The floor of a drone's nose bay: it closes the bay from below, and carries a radar and a camera box, about 0.4 kg. Aircraft axes: x to the tail, y across, z above the ground.

- Cover: meets you at z 642 along (x, y) −541, ±60; −470, ±192; −395, ±211. Its 2.2 mm wall leans in 5° and has 5.2 mm catch holes at z 649, at (−541, 0) and (−432.5, ±201.5).
- Crossbeam: underside rises 12.7° to the nose; M4 threads at x −309.6, y ±72, z 558.5.
- Frame corners: square to that slope, they end at x −366, z 604 beyond y ±163, and at x −325, z 595 from y ±88 to ±122.
- Camera box: hangs below z 541 on 3.5 mm tapping screws at x −458 and −406, y ±58; 12 mm lead hole at −450, −20.
- Radar: stands inside on M4 screws at x −474, y ±30.

Sun, rain, spray. 2,000 a year.

The tray lives in sun and spray and carries little, so I mould it in ASA, which weathers well without paint. The wall is 2.2 mm, like the cover's.

From the floor at z 541 the sides slope outward to the seam. That lets the tray leave the mould. The floor's edges run parallel to the cover's outline, with corners at (−499.8, ±53) and (−443, ±158.6), so the sides are flat and flush with the cover. With a corner at (−452, ±140) instead, the sides would stand out 2.6 mm beyond the cover near (−461, ±197), a ledge that leads rain into the bay. The rear is open, so the tray clears the frame corners by 3 mm, and only a tongue runs on under the crossbeam. There it has a pad 3 mm thick, shaped to the 12.7° slope, for the two M4 screws.

Alone, the tongue is too limp. The tray, its load and the cover weigh about 1 kg, centred some 120 mm ahead of the screws; without ribs, that 1.2 N·m would bend the thin floor, back wall and pad by about 8° in all, and the nose would drop over 20 mm. So four ribs, 2 mm thick at the floor, run at y ±66 and ±78 under the pad and the floor and down to z 526, from the pad's rear edge nearly to the floor's front edge. With the floor they make a section of about 8,000 mm⁴. At 2,000 MPa, 10 N bends it by 0.4 mm at 120 mm from the screws, and the tilt of 0.0045 there adds 0.5 mm at the nose, 110 mm further on: a drop of about 1 mm. The ribs pass beside the screws and the camera box. Ribs this thick leave sink marks, but on the upper faces, out of sight.

Three tabs rise inside the cover's wall. Each has a 5 mm stud that snaps into a catch hole, so the cover comes off without tools. The studs face sideways and need a side core each.

Four posts, 7.4 mm across, give the camera box's tapping screws about 11 mm to bite in. The radar's screws and the leads pass through plain holes.

The part in build123d (millimetres):

```python
"""Nose tray."""

from collections import namedtuple
from functools import cache
from math import radians, tan
from build123d import *

Bore = namedtuple("Bore", "at along d depth kind", defaults=["plain"])
UP = (0, 0, 1)
SIDES = (1, -1)
CLEAR = {3: 3.4, 4: 4.5, 5: 5.5, 6: 6.6, 8: 9}
PITCH = {3: 0.5, 4: 0.7, 5: 0.8, 6: 1, 8: 1.25, 10: 1.5}
CUT = Mode.SUBTRACT
ALONG_X = Plane.YZ  # sketch in (y, z), height along +x
FRAME_HEIGHT, FRAME_RAKE = 522, 12.7
FRAME = Pos(0, 0, FRAME_HEIGHT) * Rot(0, FRAME_RAKE, 0)
BOX_H = 65
BEAM_U = 310
BOX_TOP = BOX_H / 2
COVER_WALL = 2.2
BAND_LEAN = 5
STUD_D = 5
STUD_Z = 7
NOSE_SEAM, NOSE_RIM = 642, [(-541, 60), (-470, 192), (-395, 211), (-205, 211)]
NOSE_FLOOR, NOSE_FLOOR_Z = [(-499.8, 53), (-443, 158.6), (-398, 170), (-346, 170)], 541  # parallel to the rim, so that the sides are flat
TAIL_SEAM, TAIL_RIM = 478, [(491, 95), (425, 203), (385, 209), (205, 209)]
TAIL_FLOOR, TAIL_FLOOR_Z = [(452, 72), (412, 150), (385, 165), (338, 165)], 392
BAY_MOUTH, BAY_TONGUE = 378, 118
SENSOR_BOX_X = {-1: -436, 1: 394}
SENSOR_EARS = [(x, b * 58) for x in (22, -30) for b in SIDES]
FRONT_RADAR_X = -474
SENSOR_LEADS = (14, 20)
NOSE_RIBS, NOSE_RIB_X, NOSE_RIB_Z = (66, 78), (-484, -299), (570, 526)  # under the floor and the pad, on both sides of each beam screw


def slope(angle):
    return tan(radians(angle))


def oblong(x0, x1, y0, y1):
    return [(x0, y0), (x1, y0), (x1, y1), (x0, y1)]


def inset(corners, by):
    """The outline with every side moved inward."""
    ring = list(zip(corners[-1:] + corners[:-1], corners, corners[1:] + corners[:1]))
    hand = 1 if sum(b[0] * c[1] - c[0] * b[1] for _, b, c in ring) > 0 else -1
    moved = []
    for a, b, c in ring:
        before, after = (Vector(b) - Vector(a)).normalized(), (Vector(c) - Vector(b)).normalized()
        step = Vector(0, 0, hand).cross(before + after) * (by / (1 + before.dot(after)))
        moved.append((b[0] + step.X, b[1] + step.Y))
    return moved


def contour(corners, z=0, radius=0):
    wire = Wire.make_polygon([(x, y, z) for x, y in corners])
    return Face(wire).fillet_2d(radius, wire.vertices()).outer_wire() if radius else wire


def prism(corners, z0, z1, draft=0, radius=0, on=Plane.XY, lean=(0, 0)):
    """The outline extruded from z0 to z1. It narrows by the draft on the way, and leans by so much in x and y for each mm."""
    if not draft and lean == (0, 0):
        return on * Solid.extrude(Face(contour(corners, z0, radius)), (0, 0, z1 - z0))
    less = abs(z1 - z0) * slope(draft)
    far = [(x + lean[0] * (z1 - z0), y + lean[1] * (z1 - z0)) for x, y in inset(corners, less)]
    return on * Solid.make_loft([contour(corners, z0, radius), contour(far, z1, radius and max(radius - less, 0.3))], ruled=True)


def post(at, d, z0, z1, draft=0, on=Plane.XY):
    """A round boss or core pin, d across at z0."""
    base, high = Plane((at[0], at[1], z0), x_dir=(1, 0, 0), z_dir=(0, 0, z1 - z0)), abs(z1 - z0)
    return on * (Solid.make_cone(d / 2, d / 2 - high * slope(draft), high, base) if draft else Solid.make_cylinder(d / 2, high, base))


def turned(profile, on=Plane.XY):
    """The outline (radius, height) revolved."""
    return on * Solid.revolve(Face(Wire.make_polygon([(r, 0, z) for r, z in profile])), 360, Axis.Z)


def block(x0, x1, y0, y1, z0, z1, radius=0):
    return prism(oblong(min(x0, x1), max(x0, x1), min(y0, y1), max(y0, y1)), z0, z1, radius=radius)


def drill(holes):
    cores = [hole._replace(d=hole.d - PITCH[hole.d], depth=hole.depth + 4 * PITCH[hole.d]) for hole in holes if hole.kind == "blind"]
    if holes:
        add([Solid.make_cylinder(hole.d / 2, hole.depth, Plane(hole.at, z_dir=hole.along)) for hole in [*holes, *cores]], mode=CUT)


def hull(corners, both_sides=True):
    """The convex body over the corners (x, y, z) and their mirror images in y."""
    points = sorted({(x, side * y, z) for x, y, z in corners for side in (SIDES if both_sides else (1,))})
    return ConvexPolyhedron(points, mode=Mode.PRIVATE).solid().clean()


def faceted(corners, less=0, radius=0):
    """The hull with its faces moved in by less and its edges rounded."""
    body, depth = hull(corners), max(radius, less)
    if depth > 0:
        for plane in [Plane(face) for face in body.faces()]:
            body = body.split(plane.offset(-depth), keep=Keep.BOTTOM).solid()
    return body.offset_3d([], depth - less, kind=Kind.ARC) if depth > less else body


def spot(place, x=0, y=0, z=0):
    return tuple((place * Pos(x, y, z)).position)


def way(place, x=0, y=0, z=0):
    return tuple(Vector(spot(place, x, y, z)) - Vector(spot(place)))


BEAM_EDGE_SCREWS = [a * 72 for a in SIDES]  # y, top and bottom


def catches(end):
    """On the seam, in the middle of the end facet and of the facet next to each arm: x outward."""
    rim, seam = (NOSE_RIM, NOSE_SEAM) if end < 0 else (TAIL_RIM, TAIL_SEAM)
    a, b = (Vector(*corner, seam) for corner in rim[1:3])
    out = Vector(0, 0, -end).cross(b - a).normalized()
    return [Plane((rim[0][0], 0, seam), x_dir=(end, 0, 0), z_dir=UP).location, *[Plane(((a + b).X / 2, side * (a + b).Y / 2, seam), x_dir=(out.X, side * out.Y, 0), z_dir=UP).location for side in SIDES]]


def bay_place(end):
    return FRAME * Rot(0, 0, 0 if end > 0 else 180)


def sensor_place(end):
    """Under the tray's floor, x toward the aircraft's end."""
    return Pos(SENSOR_BOX_X[end], 0, NOSE_FLOOR_Z if end < 0 else TAIL_FLOOR_Z) * Rot(0, 0, 0 if end > 0 else 180)


def tray_holes(end):
    return [Bore(spot(bay_place(end), BEAM_U, y, -BOX_TOP), way(bay_place(end), z=-1), CLEAR[4], 4) for y in BEAM_EDGE_SCREWS]


@cache
def tray_body(end, less):
    rim, seam, floor, low = (NOSE_RIM, NOSE_SEAM, NOSE_FLOOR, NOSE_FLOOR_Z) if end < 0 else (TAIL_RIM, TAIL_SEAM, TAIL_FLOOR, TAIL_FLOOR_Z)
    top = [*rim[:3], (floor[3][0] - 4 * end, rim[3][1])]
    past = [(x + 0.2 * (x - a), y + 0.2 * (y - b), seam + 0.2 * (seam - low)) for (x, y), (a, b) in zip(top, floor)]
    return faceted([(x, y, low) for x, y in floor] + [(x, y, seam) for x, y in top] + past, less)


def tray_sides(end, top):
    """What is cut away beside the tongue."""
    return [bay_place(end) * prism([(200, side * (BAY_TONGUE - 6)), (BAY_MOUTH, side * BAY_TONGUE), (BAY_MOUTH, side * 300), (200, side * 300)], -200, top) for side in SIDES]


def catch_tab():
    """Stands inside the cover's band; its stud snaps into the hole there."""
    face = [-COVER_WALL - 0.25 - z * slope(BAND_LEAN) for z in (0, 13, STUD_Z)]
    halves = [(-16, -6.9, -1.5, 12.4), (0, -6.4, -1.5, 12)], [(0, -6.4, face[0], 12), (13, -5.9, face[1], 11.2)]
    root, tab = (Solid.make_loft([contour(oblong(x0, x1, -half, half), z) for z, x0, x1, half in rows], ruled=True) for rows in halves)
    return tab.fuse(root, Pos(0, 0, STUD_Z) * turned([(0, face[2] - 1), (STUD_D / 2, face[2] - 1), (STUD_D / 2, face[2] + 0.9), (STUD_D / 2 - 0.8, face[2] + 1.15), (0, face[2] + 1.15)], ALONG_X))


@cache
def make_bay_tray(end, as_moulded=False):
    """Open toward the corners; a tongue reaches under the crossbeam, and three catches hold the cover."""
    seam, low, bay = (NOSE_SEAM if end < 0 else TAIL_SEAM), (NOSE_FLOOR_Z if end < 0 else TAIL_FLOOR_Z), bay_place(end)
    ears = [spot(sensor_place(end), x, y)[:2] for x, y in SENSOR_EARS]
    lean = Vector(way(bay.inverse(), z=1))
    with BuildPart() as tray:
        add(tray_body(end, 0))
        add(prism(oblong(BEAM_U - 12, BEAM_U + 50, -82, 82), -BOX_TOP, -BOX_TOP - 3, 2, on=Plane(bay), lean=(lean.X / lean.Z, 0)))
        # The next two cuts trim the ribs' tops to the floor and the pad
        add([prism(oblong(*NOSE_RIB_X, side * y - 1.25, side * y + 1.25), *NOSE_RIB_Z, 0.5) for y in NOSE_RIBS for side in SIDES] if end < 0 else [])
        add([tray_body(end, COVER_WALL), block(-600, 600, -300, 300, seam, seam + 50)], mode=CUT)
        add([bay * block(200, BAY_MOUTH, -300, 300, -BOX_TOP, 200), *tray_sides(end, 0)], mode=CUT)
        add([(place * catch_tab()) & tray_body(end, 0.5) for place in catches(end)])
        add([post(at, 7.4, low + 1, low + 11, 1) for at in ears])
        add([post(at, 2.65, low + 12, low - 1, -0.6) for at in ears] + [post(spot(sensor_place(end), *SENSOR_LEADS), 12, low - 1, low + 4, -2)], mode=CUT)
        add([post((FRONT_RADAR_X, side * 30), CLEAR[4], low - 1, low + 4, -2) for side in SIDES] if end < 0 else [], mode=CUT)
        drill([] if as_moulded else tray_holes(end))
    return tray.part


result = make_bay_tray(-1)
```
